- Raised box on the roof of a 600 A switch case. It gives six 500 kcmil cables room to turn, and the conduit enters through its top.
- Datum: the case's load end (x), its back plane (y) and the roof's outer face (z).
- Roof: cable opening x = 20-225, y = 67.5-202.5. Four M6 weld nuts at x = 28 and 212, y = 39 and 231; the box comes off for wiring.
- Blanking plate, 128 x 118 mm, centred at (119, 153), which the fitter punches for his conduit. Four M6 screws at ±53 and ±48 mm from its centre, driven from above.
- The case cover's lip lies over the roof from y = 239.5 forward.
- Room: up to 150 mm above the roof, and not beyond the load end.
- The cable lugs take the cables' 300 N.
- Indoors, IP20: no gap may admit a 12.5 mm finger.
- 400 a year.

A box on the end of the case would lengthen it, and length is closed here while 150 mm is free above. So the room for the cables goes upward.

One 1.5 mm DC01 blank is laser-cut and folded into a box 245 x 170 x 62 mm. A drawn one would need a tool that 400 a year cannot repay. The inside clears the roof's opening by at least 16 mm all round.

Only the two long sides have feet, 19 mm wide, with 6.8 mm holes for the roof screws. The front foot ends at y = 239, half a millimetre short of the cover's lip. The end walls stand on the roof without feet, so nothing sticks out past the load end.

The corners stay unwelded. Their gaps are about 2.5 mm, far below 12.5.

The top has a round opening of 144 mm. One conduit with all six cables is about 102 mm across inside and 114 mm outside, and its locknut, about 137 mm across, lies under the plate. That leaves 3.5 mm all round the locknut, so the fitter punches the plate at its centre. Under the brief's 128 x 118 mm plate, with an overlap of 18 mm on every side, the opening would be only 92 x 82 mm: 32 mm too narrow for the conduit and 55 mm for its locknut.

So the plate's designer is asked for a plate of 160 x 160 mm, which overlaps the opening by at least 8 mm, with its screws at ±72 mm both ways. Centred at y = 153, it would stick out 13 mm past the box's front. The centre of both is therefore at (119, 135), midway between the long sides, and the plate ends 5 mm short of each. M6 nuts are welded into 8 mm holes under its screws before powder coating.

CAD program (CadQuery, mm):

```python
"""Cable box."""

import cadquery as cq

T, BEND = 1.5, 3  # sheet, bent at a radius of T; the outside radius
CLEAR = 6.8
NUT_HOLE = {6: 8, 8: 10.5}
BOX_X, BOX_Y, BOX_H, BOX_FOOT = (0, 245), (50, 220), 62, 19
BOX_SCREWS = [(x, y) for x in (28, 212) for y in (BOX_Y[0] - 11, BOX_Y[1] + 11)]
BLANK_AT, OPENING = (119, 135), 144  # passes the conduit's locknut, 137 across
BLANK_SCREWS = [(BLANK_AT[0] + i * 72, BLANK_AT[1] + j * 72) for i in (-1, 1) for j in (-1, 1)]

(x0, x1), (y0, y1) = BOX_X, BOX_Y

# Top, long sides and feet
hat = (
    cq.Workplane("YZ", origin=(x0 + BEND, 0, 0))
    .polyline([
        (y1 + BOX_FOOT, 0), (y1 + BOX_FOOT, T), (y1, T), (y1, BOX_H),
        (y0, BOX_H), (y0, T), (y0 - BOX_FOOT, T), (y0 - BOX_FOOT, 0),
        (y0 + T, 0), (y0 + T, BOX_H - T), (y1 - T, BOX_H - T), (y1 - T, 0),
    ])
    .close()
    .extrude(x1 - x0 - 2 * BEND)
)
# Insides of the bends, then their outsides
hat = (
    hat.edges("|X")
    .edges(cq.selectors.BoxSelector((x0, y0 - 1, T / 2), (x1, y1 + 1, BOX_H - T / 2)))
    .fillet(T)
)
hat = (
    hat.edges("|X and (>Z or <Z)")
    .edges(cq.selectors.BoxSelector((x0, y0 - 1, -1), (x1, y1 + 1, BOX_H + 1)))
    .fillet(BEND)
)

# Top and end walls
end_y = y0 + BEND + 0.5
end_width = y1 - y0 - 2 * (BEND + 0.5)
inside = (
    cq.Workplane("XY", origin=(x0 + T, end_y - 1, -1))
    .box(x1 - x0 - 2 * T, end_width + 2, BOX_H - T + 1, centered=False)
    .edges("|Y and >Z")
    .fillet(T)
)
ends = (
    cq.Workplane("XY", origin=(x0, end_y, 0))
    .box(x1 - x0, end_width, BOX_H, centered=False)
    .edges("|Y and >Z")
    .fillet(BEND)
    .cut(inside)
)

# Opening and screw holes
result = (
    hat.union(ends)
    .copyWorkplane(cq.Workplane("XY", origin=(0, 0, BOX_H)))
    .pushPoints([BLANK_AT])
    .circle(OPENING / 2)
    .cutBlind(-5)
    .pushPoints(BLANK_SCREWS)
    .hole(NUT_HOLE[6])
    .pushPoints(BOX_SCREWS)
    .hole(CLEAR)
)
```
